This small pivot joins a nylon fork to the horn of a micro servo. Measured down from the fork's top face, two prongs, each 1.6 mm thick, have 1.44 mm holes at 0 to 1.6 mm and 3.1 to 4.7 mm. Between them lies the horn's 1.3 mm thick arm with a 1.6 mm hole.

The pin goes in from above, must stay in the fork and must let the horn turn freely. The cable's design pull of 12.6 N acts across it, and the servo's roof is 6.9 mm below the same face. It has to resist rust in damp storage. At two per servo, the yearly need is 200,000.

Strength is no issue: 12.6 N on two 1.5 mm sections is 3.6 MPa of shear. What counts is grip, a free pivot and a low price at this number, so the pin is headed in one blow from brass wire, which doesn't rust and runs well in nylon.

The shank is 1.5 mm across. That gives 0.06 mm of press in the prongs and 0.1 mm of play in the horn. A light knurl under the head adds grip in the upper prong. At 4.8 mm long it passes through both prongs and stands out by only 0.1 mm, far above the roof.

The head, 2.7 mm across and 0.7 mm high, stops the pin at the right depth and gives a flat face to press on. Its edge is rounded by 0.2 mm so that a slack cable doesn't catch. A 0.3 mm chamfer at the tip leads the shank into the tight holes.

The part in CadQuery (millimetres):

```python
"""Clevis pin. The knurl that holds it in the upper prong is drawn plain."""

import cadquery as cq

LEAD_IN = 0.3
LINK_PIN_HEAD_D, LINK_PIN_HEAD_H, LINK_PIN_HEAD_R = 2.7, 0.7, 0.2
LINK_PIN_D = 1.5
LINK_PIN_LENGTH = 4.8

head = (
    cq.Workplane("XY")
    .circle(LINK_PIN_HEAD_D / 2)
    .extrude(LINK_PIN_HEAD_H)
    .faces(">Z")
    .edges()
    .fillet(LINK_PIN_HEAD_R)
)
shank = (
    cq.Workplane("XY")
    .circle(LINK_PIN_D / 2)
    .extrude(-LINK_PIN_LENGTH)
    .faces("<Z")
    .edges()
    .chamfer(LEAD_IN)
)

result = head.union(shank)
```
